Wanted: a plain bearing for the upright pivots of a television mount. Each pivot is an 8 mm plain steel bolt through a fork, with a box-section arm between the fork's plates.

Taken from the arm's face:
- a steel sleeve of 10.1 mm bore runs 28.6 mm through the arm, flush at both faces; a bearing goes in from each end;
- the fork plate is 1.5 mm away, of which 0.3 mm must stay as play until a lock nut draws the fork shut to set the drag;
- the arm is 19.05 mm wide, and nothing should show beyond it.

A pivot at the screen carries up to 43 N m of overhang as a couple between its two bearings. A 45 kg screen may rest on one end face. Movement is slow, 20,000 swings, dry and without grease. The arm enters the fork sideways. Eight to a mount: 800,000 a year.

The couple sets the depth. Two bushes 11 mm deep have their middles 17.6 mm apart, so 43 N m puts 2.4 kN on each. Over 8 x 11 mm that is 28 MPa, which acetal can bear at slow, occasional movement. Together they use 22 of the sleeve's 28.6 mm.

Acetal also runs dry on steel, and injection moulding gives bearing and thrust flange in one piece.

The flange is 1.2 mm thick, which leaves the 0.3 mm of play, and 17 mm across, inside the arm's width. Its rim is chamfered to lead into the fork.

The barrel tapers from 10.35 to about 10.15 mm, so it grips the 10.1 mm sleeve along its length. The bore has the same draft, which keeps the wall at 0.97 mm throughout. Pressing in therefore closes the bore to a nearly straight one, with about 0.15 mm of play on the bolt. The last millimetre is tapered to start it in the sleeve.

The model, in CadQuery:

```python
"""Pivot bush. It stands on its friction face, z = 0; the arm's face is at z = 1.2, and the barrel points up."""

from math import radians, tan
import cadquery as cq

SLEEVE_BORE = 10.1
BUSH_D, BUSH_BORE, BUSH_DEEP, DRAFT = SLEEVE_BORE + 0.25, 8.2, 11, tan(radians(0.55))  # at its root, and at its tip
BUSH_FLANGE_D = 17
BUSH_FLANGE = 1.2
LEAD_IN = 0.5


def rim(across):
    """The chamfer leads into the fork."""
    return [(across / 2 - 2 * LEAD_IN, 0), (across / 2, LEAD_IN)]


flange_outline = [*rim(BUSH_FLANGE_D), (BUSH_FLANGE_D / 2, BUSH_FLANGE)]
seat = BUSH_FLANGE

tip = seat + BUSH_DEEP
part = (
    cq.Workplane("XZ")
    .polyline([
        (BUSH_BORE / 2 + tip * DRAFT, 0),
        *flange_outline,
        (BUSH_D / 2, seat),
        (BUSH_D / 2 - (BUSH_DEEP - 1) * DRAFT, tip - 1),
        (BUSH_D / 2 - 0.4, tip),
        (BUSH_BORE / 2, tip),
    ])
    .close()
    .revolve(360, (0, 0, 0), (0, 1, 0))
)

result = part
```
